When a ball screw slide is driven past its stroke toward the motor, its carriage, with 15 kg on it, must land softly at 0.1 m/s with the motor still pushing 148 N, and this part sits between the carriage's flat end and a steel lid to see to that. With the screw's axis as datum, the lid is a 31 mm disc with flats 12 mm above and below, and carries two barbed pins at ±11.5 mm, 0.5 mm down, 2.9 mm over the barbs and standing out 4.6 mm, and four M3 screw heads, 5.5 mm wide and 3 mm high, at ±8.84 mm both ways, of which the upper two stay uncovered. The 10 mm screw turns through the middle, the channel's floor is 15 mm below the axis and its walls 20 mm to each side, and at the end of the working stroke the carriage is 13.3 mm from the lid; 3,000 a year, indoors, with grease about.

The moving load brings 0.08 J, and the motor adds about 0.35 J while it squeezes the block. That is still small, so a plain moulded block of TPE will do, but it must be of 70 ± 5 Shore A. I make it a U that stands round the screw with a radius of 8 mm, 3 mm clear of it. Two prongs, each 7 mm wide, rise 3 mm above the axis and stop about 3 mm short of the upper screw heads.

The thickness of 7.3 mm leaves 6 mm of free overrun before contact. It also lets the block be squeezed by 2.7 mm before the carriage meets the pins. The lid backs only about 200 mm² of the block, whose lower edge and corners hang over it. After 0.5 mm of squeeze it also lands on the lower screw heads, about 37 mm² with 3.8 mm of rubber over them. The soft end of the hardness counts: at 65 Shore A, with a modulus of about 4.4 MPa, the stiffness is 4.4 × 200 / 7.3 = 120 N/mm, and the heads add 4.4 × 37 / 3.8 = 43 N/mm. The landing then squeezes the block by 2.45 mm, where it has taken up ½ × 120 × 2.45² + ½ × 43 × 1.95² = 440 N·mm, or 0.44 J, and 0.25 mm is left before the pins. At 60 Shore A, with about 3.6 MPa, the same sum gives 2.9 mm, and the carriage would strike them. The peak is about 400 N, some 1.6 MPa on the lid and 2.3 MPa on the heads, which the rubber bears on a rare overrun; the motor's steady 148 N is under 0.7 MPa, which is gentle on it.

The back has two recesses, 6.2 mm wide and 3.5 mm deep, over the lower screw heads, so it lies flat on the lid. The pin holes are 2.4 mm, tight on the barbs. Every outer side has 1 degree of draft, and the mould parts on the face that lies against the lid.

The model, in OpenSCAD:

```openscad
// Drive buffer.

$fn = 96;
eps = 0.01;

AXIS_Z = 23;
DRAFT = 1;
LID_PCD = 25;
LID_SCREWS = [for (i = [-1, 1], j = [-1, 1]) [i * LID_PCD / sqrt(8), j * LID_PCD / sqrt(8)]];
DRIVE_BUFFER_T = 7.3;
PRONG_X = [8, 15];
PRONG_TOP = 26;
BUFFER_BOTTOM = 9;
BUFFER_PINS = [for (side = [-1, 1]) [side * 11.5, -0.5]];
PIN_GRIP = 2.4;
HEAD_ROOM = 6.2;
CORNER_R = 0.6;

inner = PRONG_X[0];
outer = PRONG_X[1];
low = BUFFER_BOTTOM - AXIS_Z;
top = PRONG_TOP - AXIS_Z;

function arc(centre, r, from, to) =
    let (n = round(abs(to - from) * $fn / 360))
    [for (i = [0 : n])
        let (a = from + (to - from) * i / n)
        centre + r * [cos(a), sin(a)]];

// The U-shaped outline, counterclockwise, with all its sides moved in by inset
function outline(inset) =
    let (
        r = CORNER_R - inset,
        xo = outer - CORNER_R,
        xi = inner + CORNER_R,
        yl = low + CORNER_R,
        yt = top - CORNER_R
    )
    concat(
        arc([xo, yl], r, -90, 0),
        arc([xo, yt], r, 0, 90),
        arc([xi, yt], r, 90, 180),
        arc([0, 0], inner + inset, 0, -180),
        arc([-xi, yt], r, 0, 90),
        arc([-xo, yt], r, 90, 180),
        arc([-xo, yl], r, 180, 270)
    );

// The drafted body, narrowing upwards
module body() {
    bottom_ring = outline(0);
    top_ring = outline(DRIVE_BUFFER_T * tan(DRAFT));
    n = len(bottom_ring);
    polyhedron(
        points = concat(
            [for (p = bottom_ring) [p[0], p[1], 0]],
            [for (p = top_ring) [p[0], p[1], DRIVE_BUFFER_T]]
        ),
        faces = concat(
            [[for (i = [0 : n - 1]) i]],
            [[for (i = [n - 1 : -1 : 0]) n + i]],
            [for (i = [0 : n - 1]) [i, n + i, n + (i + 1) % n]],
            [for (i = [0 : n - 1]) [i, n + (i + 1) % n, (i + 1) % n]]
        ),
        convexity = 4
    );
}

// Recesses in the drive buffer for the heads of the lid's lower screws
module head_rooms() {
    for (p = LID_SCREWS)
        if (p[1] < 0)
            translate([p[0], p[1], -eps])
                cylinder(h = 3.5 + eps, r1 = HEAD_ROOM / 2, r2 = HEAD_ROOM / 2 - 0.1);
}

difference() {
    body();
    for (p = BUFFER_PINS)
        translate([p[0], p[1], -eps])
            cylinder(h = DRIVE_BUFFER_T + 2 * eps, r = PIN_GRIP / 2);
    head_rooms();
}
```
